A safety scanner looks along the floor under a stacker's forks. It has to be held in front of the truck's base plate. Distances run forward from the truck's rear datum, heights from the floor, sideways from the centre plane.

- Base plate: top face at height 80, front edge at 1,020. Two M6 threads in its top at 980, 35 to each side.
- Scanner: 102 wide, 106 deep, 152 high, 1.2 kg. Its back lies at 1,020 and its foot at height 45. Two M5 threads in its back at height 147, 30 to each side.
- A plug 15 mm in diameter enters the scanner's back on the centre plane at height 172.
- The tilting mast passes overhead; keep below 205.
- The scanner's aim must survive knocks from debris.
- 150 trucks a year, one each.

The threads lie in two planes at right angles, one on top of the base plate and one in the scanner's back. A single fold joins them. I laser-cut the flat from 6 mm S235 and bend it once with a 6 mm inside radius; a welded angle would need squaring afterwards.

- The foot is 55 mm deep and lies on the base plate, with two 6.6 mm holes at 980. These leave room for the screw heads behind the bend.
- The upright's front face is flush with the plate's edge at 1,020, so the scanner's back lies flat against it and its lower part hangs in front of the edge.
- The upright ends at 194, 11 mm below the limit set by the mast.
- Two 5.5 mm holes take the scanner's screws, and a 20 mm hole lets the 15 mm plug through.
- The bracket is as wide as the scanner, 102 mm. With 6 mm of steel, the 1.2 kg hardly load it, and the rest is reserve against knocks.

CAD program (CadQuery, mm):

```python
"""Fork scanner bracket."""

import cadquery as cq

CLEAR = {3: 3.4, 4: 4.5, 5: 5.5, 6: 6.6, 8: 9, 12: 13.5, 16: 17, 20: 22}
AXLE_PLATE_Z, AXLE_PLATE = 30, 50
AXLE_PLATE_TOP = AXLE_PLATE_Z + AXLE_PLATE
MAST_WELL_Y = 1020
BRACKET = 6
SCANNER_Z = 398  # foot of a like scanner at the truck's rear; the screw and socket heights below are that one's too, and drop brings them down
SCANNER = (102, 106, 152)
SCANNER_BACK_SCREW = (30, 500)
SCANNER_SOCKET_Z = 525
FORK_SCANNER_Z, FORK_SCANNER_SCREW = 45, (35, 980)  # foot height of the scanner under the forks; x and y of the bracket's foot screws


def both(x, y):
    """A point on the right half, and its mirror image."""
    return [(x, y), (-x, y)]


drop = SCANNER_Z - FORK_SCANNER_Z
front = FORK_SCANNER_SCREW[1] - 15
top = SCANNER_SOCKET_Z - drop + 22
foot_top = AXLE_PLATE_TOP + BRACKET
back_face = MAST_WELL_Y - BRACKET

# bent sheet: a foot on the axle plate and an upright back
bracket = (
    cq.Workplane("YZ")
    .polyline([
        (front, AXLE_PLATE_TOP),
        (MAST_WELL_Y, AXLE_PLATE_TOP),
        (MAST_WELL_Y, top),
        (back_face, top),
        (back_face, foot_top),
        (front, foot_top),
    ])
    .close()
    .extrude(SCANNER[0] / 2, both=True)
    .edges(cq.selectors.NearestToPointSelector((0, MAST_WELL_Y, AXLE_PLATE_TOP)))
    .fillet(2 * BRACKET)
    .edges(cq.selectors.NearestToPointSelector((0, back_face, foot_top)))
    .fillet(BRACKET)
)

# foot screws
bracket = (
    bracket.copyWorkplane(cq.Workplane("XY", origin=(0, 0, foot_top)))
    .pushPoints(both(*FORK_SCANNER_SCREW))
    .hole(CLEAR[6])
)

# back screws and socket
back = cq.Workplane("XZ", origin=(0, back_face, 0))
bracket = (
    bracket.copyWorkplane(back)
    .pushPoints(both(SCANNER_BACK_SCREW[0], SCANNER_BACK_SCREW[1] - drop))
    .hole(CLEAR[5])
    .copyWorkplane(back)
    .pushPoints([(0, SCANNER_SOCKET_Z - drop)])
    .hole(20)
)

result = bracket
```
